- Hinge eye for a sheet-steel door of about 2 kg on an electrical box; the door must lift off its pins.
- Datum: the hinge pin's axis, upright; x toward the door's near edge, y toward its front.
- Pin: 4 mm, standing 8 mm above the fixed lug that this part rests on.
- The door's inner face is at y 14, and this part is welded to it. The door's rim has its inner face at x 5. Between the two, the door's corner is bevelled at 45°, by 8 mm on the outside and 7.1 mm on the inside.
- The fixed lug and the box's frame lie behind the pin; the door swings 100°.
- Load: the door's 20 N, and about 12 N sideways from its overhang.
- Two on each door: 200 a year.

The load is small, so the room in the door's corner settles the shape. A flat piece of 4 mm S355 is enough: it covers half of the pin's 8 mm, and the door comes free after a short lift.

The eye is rounded to 4.5 mm radius about the pin, which leaves 0.5 mm to the rim. From there the lug runs forward 14 mm to the door's inner face. Its front corner is cut off at about 45° to lie inside the bevel, and a foot 6 mm long remains for the weld.

The outline is laser cut. The eye is drilled afterwards to 4.2 mm, because a drilled bore is smoother than a laser-cut one and turns better on the pin. The 0.2 mm of play lets two lugs run on two pins that aren't perfectly in line.

CAD program (FreeCAD, mm):

```python
"""Door lug."""

import FreeCAD as App
import Part
from FreeCAD import Vector

DOOR_IN = 148
DOOR_BEVEL = 8
HINGE_DEPTH = 134
HINGE_R = 4.5
HINGE_T = 4
HINGE_EYE = 4.2

rise = DOOR_IN - HINGE_DEPTH
bevel = DOOR_BEVEL - 1
sides = Part.makePolygon([
    Vector(HINGE_R, 0, 0),
    Vector(HINGE_R, rise - bevel, 0),
    Vector(HINGE_R - bevel - 0.5, rise, 0),
    Vector(-2 * HINGE_R, rise, 0),
    Vector(-HINGE_R, 0, 0),
])
nose = Part.Arc(Vector(-HINGE_R, 0, 0), Vector(0, -HINGE_R, 0), Vector(HINGE_R, 0, 0)).toShape()
profile = Part.Face(Part.Wire(sides.Edges + [nose]))
lug = profile.extrude(Vector(0, 0, HINGE_T))
lug = lug.cut(Part.makeCylinder(HINGE_EYE / 2, HINGE_T + 2, Vector(0, 0, -1)))

result = lug
Part.show(result)
```
